- Sliding member that sets the calf length of a leg support from 270 to 410 mm, measured from knee axis to ankle axis.
- Ankle end: a hub with a blind socket of 18.95 mm, running from 26 mm to 7 mm short of the ankle axis. A 4 mm spring pin enters from the side, 16 mm from that axis, and must stop the rod turning or pulling out.
- The rod slides in a collar bored 19.2 mm. An M5 knob, screwed through the collar's wall, clamps it at the set length.
- Knee end: a plastic guide cap, bored 19.1 mm, is held by a star nut made for a 15 mm bore. The cap adds 3.5 mm to the rod's length.
- Nothing may come nearer the knee axis than 32 mm at the shortest setting.
- Bending at the hub's mouth: 83 N m when the patient pushes on the foot support in a deep bend.
- Annual quantity: 2,000.

Collar, socket and star nut all point to the same stock: a 19 × 2 mm tube with a 15 mm bore. At the hub's mouth 83 N m over 412 mm³ is 201 MPa. 6061-T6 yields at about 275 MPa, so it carries that, and since the rod is straight and never welded, it keeps its full temper.

The length comes from the shortest setting. From 270 mm I take 7 mm for the socket's floor, 32 mm for the knee and 3.5 mm for the cap, which leaves 227.5 mm. I saw it to 226.5 mm and keep 1 mm clear.

The hub end is a press fit. A single 4 mm hole through one wall, 9 mm from that end, takes the spring pin. It lies inside the socket, so it doesn't weaken the tube at the mouth, where the bending is greatest. The rod is anodised, because it is clamped and slid at every change of patient.

The model, in CadQuery:

```python
"""Calf rod. Its knee end lies at the origin, and Z runs along it toward the ankle."""

import cadquery as cq

CALF_LENGTH = 305
CALF_LIMITS = (270, 410)
INNER_D = 19
INNER_WALL = 2
INNER_GAP = 36.5
HUB_FLOOR = 7
PLUNGER_R = 16

CALF_INNER = INNER_GAP + CALF_LENGTH - CALF_LIMITS[0]
CALF_ROD_L = CALF_LENGTH - HUB_FLOOR - CALF_INNER

bore = (
    cq.Workplane("YZ", origin=(0, 0, CALF_ROD_L + HUB_FLOOR - PLUNGER_R))
    .circle(4 / 2)
    .extrude(INNER_D / 2)
)

rod = (
    cq.Workplane("XY")
    .circle(INNER_D / 2)
    .circle(INNER_D / 2 - INNER_WALL)
    .extrude(CALF_ROD_L)
    .cut(bore)
)

result = rod
```
